- Closes the bay of a replaceable lithium cell on a meter's front, behind a sealed door. It keeps the cell in and fingers out.
- Datum: the opening's centre, on the case's face.
- Opening 32 x 30 mm, in a rebate of 34.3 x 32.3 mm, 0.4 mm deep.
- A boss at x -7, y +5 mm ends level with the rebate's floor; it takes a 2.9 mm tapping screw with a head 2.4 mm high.
- The cell's top lies 0.7 mm below that floor.
- The closed door's inner face is 3.5 mm above the case's face.
- Removed with a screwdriver every few years. Must be flame retardant.
- 50,000 a year.

Nothing here needs a third dimension: a flat plate on a rebate, held by one screw, does the job. So it is cut with a steel-rule die from 1 mm flame-retardant polycarbonate sheet, and needs no mould.

At 34 x 32 mm it rests on 1 mm of ledge all round and has 0.15 mm of play a side. The 3.2 mm screw hole is off centre, over the boss.

The door limits the thickness. The lid stands 0.6 mm above the case and the screw head adds 2.4 mm, which leaves 0.5 mm under the door. A 1.5 mm sheet would make the head touch.

The part in FreeCAD (millimetres):

```python
"""Battery lid.

The opening's centre is at x -15, y 82 here, and z 0 is the lid's underside, 0.4 below the case's face.
"""

import FreeCAD as App
import Part
from FreeCAD import Vector

SCREW_HOLE = 3.2
CELL_WELL = (-31, 1, 67, 82)
CELL_BAY = (*CELL_WELL[:3], 97)
LID_T = 1
LID_LAP = 1
LID_SCREW = (-22, 87)


def span(x0, x1, y0, y1, height, r=0, grow=0):
    """A rectangular plate by its edges."""
    size = (abs(x1 - x0) + 2 * grow, abs(y1 - y0) + 2 * grow)
    corner = Vector(min(x0, x1) - grow, min(y0, y1) - grow, 0)
    plate = Part.makeBox(*size, height, corner)
    if r:
        upright = [e for e in plate.Edges if e.BoundBox.ZLength > height / 2]
        plate = plate.makeFillet(r, upright)
    return plate


lid = span(*CELL_BAY, LID_T, r=1.5, grow=LID_LAP)
lid = lid.cut(Part.makeCylinder(SCREW_HOLE / 2, LID_T + 2, Vector(*LID_SCREW, -1)))

result = lid
Part.show(result)
```
